Design the hollow motor shaft of a robot arm's joint; 180 a year. It turns at up to 3,030 rpm round a slow tube of 18 mm. From its front end it carries a 25 mm bearing (0 to 7 mm), a gear's wave generator of 28 mm bore (9 to 19), a V-ring for a 32 mm shaft (30 to 38), a bonded magnet rotor of 51 mm bore (46.5 to 63.5) and a second 25 mm bearing (70 to 77). Behind that a spring presses with 345 N between this bearing's inner ring and, over up to 0.9 mm of shims with 24 mm bores, a dry slip clutch, which reaches from 82.3 to 88.4 mm and brakes with 2 N m. The clutch washers have 24.2 mm bores with a flat 11.43 mm from the axis. An encoder ring of 24 mm bore follows, up to 92.4 mm. A bush, 20.03 mm across and 8 mm long, is pressed into the rear end and guides the tube.

Everything sits on one axis and slides on from the two ends, so the shaft is turned from C45 and grows toward the rotor in steps.

- **Bore:** 19 mm, which leaves 0.5 mm round the still tube. The last 8 mm are opened to 20 mm for the bush.
- **Ground seats:** 25.012 mm for the bearings, and 28.03 mm for the wave generator, which is pressed on.
- **Rotor:** a 55 mm collar sets its place, and the seat is 50.95 mm to leave a glue line.
- **Rear bearing:** a 27.6 mm shoulder takes the spring's 345 N through the inner ring.
- **Clutch:** the tail is 23.95 mm with a flat 11.3 mm from the axis, which drives the washers. A 1.3 mm groove takes a standard circlip against the spring.

The thinnest wall, between flat and bush, is 1.3 mm. The brake's 2 N m and the spring's 345 N load it with a few MPa only. The bush, 1 mm thick and pressed in with 0.03 mm, stretches it with some 160 MPa, about half of what C45 bears. The surface is phosphated and left without oil, because oil would creep to the clutch.

The model, in CadQuery:

```python
"""Large rotor shaft, along z with its rear end up. Its front end, from which the brief counts, is at z = -63."""

import cadquery as cq

LIGHT = 1.52
SHEET = 3.04
PRESS = 0.03
BOND = 0.05
BEARING_GRIP = 0.012
LEAD_IN = 0.5
RING_T = 2.5
BEARING_NIP = 0.04
STAR_FLAT = 0.7
SHIM_ROOM = 1.5
SOLENOID = (12, 12, 13)

gear_face, cam_top = -56, -44
carrier_top, retainer = 14, LIGHT
stack, rotor_bore = (-14.5, -1.5), 51
bearing, bore, cam_d, waist, hub_d = (25, 37, 7), 19, 28, 32, 24
clip, bush = (22.9, 1.2, 1.3), (20, 8)


def half_section(*corners):
    """The outline of a turned piece from corners (diameter, z), or (diameter, z, chamfer)."""
    points = []
    for before, (d, z, *size), after in zip(corners[-1:] + corners[:-1], corners, corners[1:] + corners[:1]):
        here = cq.Vector(d / 2, z)
        if size:
            points += [here + (cq.Vector(c[0] / 2, c[1]) - here).normalized() * size[0] for c in (before, after)]
        else:
            points.append(here)
    return [(p.x, p.y) for p in points]


bearing_z = carrier_top + BEARING_NIP - bearing[2]
retainer_top = carrier_top + retainer
star_z = retainer_top + SOLENOID[2] / 2 - SHEET / 2 + 0.3
# Where the shaft's flat begins: the shims stand clear of that shoulder.
hub_z = star_z - LIGHT - SHIM_ROOM
clip_z = star_z + SHEET + LIGHT
top = clip_z + clip[1] + 0.3 + RING_T

# Diameters of the seats of bearings and wave generator
journal, cam = bearing[0] + BEARING_GRIP, cam_d + PRESS
low = gear_face - bearing[2]

rotor, hub, collar, tail = rotor_bore - BOND, hub_d - BOND, stack[0] - 2, bearing[0] + 2.6
groove_d, groove_top, (bush_d, bush_l) = clip[0], clip_z + clip[1], bush  # DIN 471

outline = half_section(
    (bore, low, 0.3),
    (journal, low, LEAD_IN),
    (journal, gear_face),
    (cam, gear_face, 0.3),
    (cam, cam_top),
    (waist, cam_top),
    (waist, collar - 2),
    (rotor + 4 + BOND, collar - 2),
    (rotor + 4 + BOND, collar),
    (rotor, collar),
    (rotor, stack[1] + 2, LEAD_IN),
    (tail, stack[1] + 2),
    (tail, bearing_z),
    (journal, bearing_z),
    (journal, hub_z, 0.2),
    (hub, hub_z),
    (hub, groove_top - clip[2]),
    (groove_d, groove_top - clip[2]),
    (groove_d, groove_top),
    (hub, groove_top),
    (hub, top, LEAD_IN),
    (bush_d, top, 0.3),
    (bush_d, top - bush_l),
    (bore, top - bush_l),
)
shaft = cq.Workplane("XZ").polyline(outline).close().revolve(360, (0, 0), (0, 1))

star_flat = hub_d / 2 - STAR_FLAT
flat = cq.Workplane("XY", origin=(star_flat, 0, hub_z)).box(hub_d, 2 * hub_d, hub_d, centered=(False, True, False))

result = shaft.cut(flat)  # drives the friction washers
```
